Cooling air for an exoskeleton's electronics enters through this shelf, which also carries what hangs below them. Taking the middle of its front edge as datum, depth first, M3 screws hold that edge to a wall plate 244 mm wide at 3 and ±60 and ±100, and two posts stand at 114 and ±117. Two 80 mm fans hang at 62 and ±45, with M4 screws 71.5 mm apart. A circuit board hangs on six M3 posts at 17 and 107 by 0 and ±94. A brake resistor, 30 mm deep, which takes about 600 W in bursts and needs a heat sink, hangs at 131 on M3 screws at ±45. Cable holders are screwed on from above with M3 at 69 and 89 by ±115. Cables pass each side through an opening of 50 × 17 mm, centred at 61 and ±97.5, inside a 1 mm edging. Two a year.

This is a flat part with many openings, which a laser cuts at no extra tooling cost; only the M3 threads are tapped afterwards. The sheet is 3 mm 6061. It conducts heat away from the resistor, and 3 mm gives the M3 screws of resistor and cable holders one diameter of thread, enough for such light parts.

The shelf is 244 mm wide like its wall, and 147 deep. The resistor's far side lies at 131 + 15 = 146 mm, so it is covered completely.

Over each fan seven slots, 7 mm wide and 10 apart, follow the round opening. They leave ribs of 3 mm, which keep the sheet in one piece between the fan's screws.

The cable openings are cut 1 mm larger all round than the clear way, for the edging, and their corners are rounded so that the edging bends round them. Holes for the wall, posts, board and fans are plain clearance holes. The two free corners have radii of 4 mm.

The model, in CadQuery:

```python
"""Lower shelf. Its front edge lies at x = 150 (PACK_X), so x is the brief's depth plus 150; y = 0 is its middle, and z runs up from its underside."""

import math
import cadquery as cq

CLEAR = {3: 3.4, 4: 4.5, 5: 5.5, 6: 6.6}
PACK_X = 150
PACK_DEEP = 147
PACK_W = 244
SHELF_T, WALL_T, SHELF_SCREWS_Y = 3, 6, (-100, -60, 60, 100)
SHELF_POST = (264, 117)
POWER_X = 212
POWER_POSTS = (45, 94)
FAN = 80
FAN_HOLES = 71.5
FAN_Y = 45
HOLDER_X = 229
HOLDER_SCREWS = 10
SUPPLY_WAY = (186, 236, 89, 106)
EDGING_T = 1
BRAKE_X = 281
BRAKE_SCREW = 45


def four(x, y, middle=(0, 0)):
    return [(middle[0] + i * x, middle[1] + j * y) for i in (-1, 1) for j in (-1, 1)]


POWER_HOLES = [(side * POWER_POSTS[0], k * POWER_POSTS[1]) for k in (-1, 0, 1) for side in (-1, 1)]
SHELF_EDGE_HOLES = [(PACK_X + WALL_T / 2, y) for y in SHELF_SCREWS_Y]
SHELF_POST_HOLES = [(SHELF_POST[0], side * SHELF_POST[1]) for side in (-1, 1)]
HANGER_HOLES = [(POWER_X + x, y) for x, y in POWER_HOLES]
FAN_SPOTS = {side: four(FAN_HOLES / 2, FAN_HOLES / 2, (POWER_X, side * FAN_Y)) for side in (-1, 1)}
HOLDER_HOLES = {side: [(HOLDER_X + k * HOLDER_SCREWS, side * (PACK_W / 2 - 7)) for k in (-1, 1)] for side in (-1, 1)}
BRAKE_HOLES = [(BRAKE_X, side * BRAKE_SCREW) for side in (-1, 1)]
SHELF_THREADS = HOLDER_HOLES[-1] + HOLDER_HOLES[1] + BRAKE_HOLES


def cable_ways(way, more):
    """The ways through a shelf, one on each side, widened by so much all round."""
    x0, x1, y0, y1 = way
    return (
        cq.Workplane("XY")
        .pushPoints([((x0 + x1) / 2, side * (y0 + y1) / 2) for side in (-1, 1)])
        .rect(x1 - x0 + 2 * more, y1 - y0 + 2 * more)
        .extrude(SHELF_T)
        .edges("|Z")
        .fillet(8 + more)
    )


shelf = (
    cq.Workplane("XY", origin=(PACK_X, 0, 0))
    .box(PACK_DEEP, PACK_W, SHELF_T, centered=(False, True, False))
    .edges("|Z and >X")
    .fillet(4)
    .cut(cable_ways(SUPPLY_WAY, EDGING_T))
    .faces(">Z")
    .workplane(origin=(0, 0, 0))
)

for x in range(-30, 31, 10):  # grille over each fan
    half = round(math.sqrt((FAN / 2 - 2) ** 2 - x ** 2)) - 2
    shelf = (
        shelf.pushPoints([(POWER_X + x, side * FAN_Y) for side in (-1, 1)])
        .slot2D(2 * half, 7, 90)
        .cutThruAll()
    )

shelf = (
    shelf.pushPoints(SHELF_EDGE_HOLES + SHELF_POST_HOLES + HANGER_HOLES)
    .hole(CLEAR[3])
    .pushPoints(FAN_SPOTS[-1] + FAN_SPOTS[1])
    .hole(CLEAR[4])
    .pushPoints(SHELF_THREADS)
    .hole(3)
)

result = shelf
```
